- Needed: 300 a year, one per vacuum pump. With a second arm it carries a cold cap and leads the cap's heat to the cooled wall.
- Positions are radii from the pump's axis and depths below its valve face.
- Cap: a copper cone, 22° from the axis, with 23 mm outside radius at 20 mm depth. It runs straight down to 56 mm, where its radius is 37.6 mm.
- Wall bar: 6 mm thick, upright, centred on a plane through the axis. The arms take one face each. An M5 bolt crosses at 84 mm radius and 102 mm depth.
- The casing wall is at 101.5 mm radius there. Cap and arms enter together through a 150 mm bore.
- Heat: at most 8 W per arm.
- Force: a spring lifts the cap at the axis with an estimated 10 N, shared by both arms.
- Gas streams down past the arm, in high vacuum with oil vapour.

Heat decides this part more than force, so it is copper: 2 mm sheet, laser-cut, bent once and nickel-plated.

The web stands upright, edge-on to the gas, and blocks little of it. Its inner face is 3.15 mm from the bar's middle plane. The pair therefore slips over the 6 mm bar with 0.3 mm of play, which the bolt closes. The hole is 5.5 mm.

At the cap, a 72° bend turns out a foot that touches the cone along a straight line, 30 mm long, for brazing.

The web is 8 mm wide just below the foot and widens to 20 mm at the bar. At the full 8 W it drops about 50 K (8 × 0.07 m / (390 × 28 mm²)). In the narrow part the spring causes 5 N × 45 mm / 21 mm³ = 11 MPa, little even for soft copper.

The tip ends at 91 mm radius. With the cap's 37.6 mm on the far side that makes 129 mm, which passes the bore.

The model, in FreeCAD:

```python
"""Right arm.

Heights count up from the pump's underside; the valve face is at 458.
The solid lies with its inner face on z = 0, its origin at the upper end of the fold and y down the fold.
"""

import FreeCAD as App
import Part
from FreeCAD import Vector
from math import asin, cos, radians, sin, tan

SEAT = 0.3
CLEAR = {3: 3.4, 4: 4.5, 5: 5.5, 6: 6.4, 10: 11}  # clearance holes
COLD_Z = 441.5
COLD_R = 20
COLD_T = 1.5
COLD_ANGLE = 22
BAR_Z = 356
BAR_T = 6
BAR_BOLT_R = 84
ARM_Z, ARM_T, ARM_FOLD, ARM_FOOT, ARM_ROOT = 438, 2, 72, 10, 30
FORK = BAR_T + SEAT  # the arms slip over the bar, and the bolt draws them onto it
ARM_TIP = [(91, 366), (91, 347), (78, 347)]  # (radius, height) round the bolt


def arm_plane(side):
    """The inner face of a cold cap arm; its y is the fold about which the foot lies flat on the cap's cone."""
    half = radians(COLD_ANGLE)
    touch = asin(cos(radians(ARM_FOLD)) / cos(half))
    r = COLD_R + (COLD_Z - ARM_Z) * tan(half) + COLD_T / cos(half)
    x = (r - FORK / 2 * sin(touch)) / cos(touch)
    x_dir = Vector(cos(touch), 0, tan(half))
    z_dir = Vector(0, side, 0)
    return App.Placement(Vector(x, side * FORK / 2, ARM_Z), App.Rotation(x_dir, z_dir.cross(x_dir), z_dir, "ZXY"))


def sheet_section(toe, web, thickness, corner, fold):
    """Sheet of even thickness from the web to the toe with a round corner."""
    fold = radians(fold)
    centre = Vector((thickness + corner) * tan(fold / 2), 0, thickness + corner)

    def out(angle):
        return Vector(-sin(angle), 0, -cos(angle))

    inner = [centre + out(a) * corner for a in (0, fold / 2, fold)]
    outer = [centre + out(a) * (corner + thickness) for a in (fold, fold / 2, 0)]
    toe_out = toe + out(fold) * thickness
    web_in, web_out = Vector(web, 0, thickness), Vector(web, 0, 0)
    edges = [
        Part.LineSegment(web_in, inner[0]),
        Part.Arc(*inner),
        Part.LineSegment(inner[2], toe),
        Part.LineSegment(toe, toe_out),
        Part.LineSegment(toe_out, outer[0]),
        Part.Arc(*outer),
        Part.LineSegment(outer[2], web_out),
        Part.LineSegment(web_out, web_in),
    ]
    return Part.Face(Part.Wire([e.toShape() for e in edges]))


side = 1

to_local = arm_plane(side).inverse()
*tip, bolt = [to_local.multVec(Vector(r, side * FORK / 2, z)) for r, z in (*ARM_TIP, (BAR_BOLT_R, BAR_Z))]
knee = Vector(ARM_T * tan(radians(ARM_FOLD / 2)), 0, ARM_T)
toe = knee + Vector(-cos(radians(ARM_FOLD)), 0, sin(radians(ARM_FOLD))) * ARM_FOOT
web = 4 * ARM_T

foot = sheet_section(toe, web, ARM_T, ARM_T, ARM_FOLD).extrude(Vector(0, side * ARM_ROOT, 0))

root = Vector(web, 0, 0)
outline = Part.makePolygon([root, *tip, Vector(web, side * ARM_ROOT, 0), root])
blade = Part.Face(outline).extrude(Vector(0, 0, ARM_T))
blade = blade.cut(Part.makeCylinder(CLEAR[5] / 2, ARM_T, bolt))

result = foot.fuse(blade).removeSplitter()
Part.show(result)
```
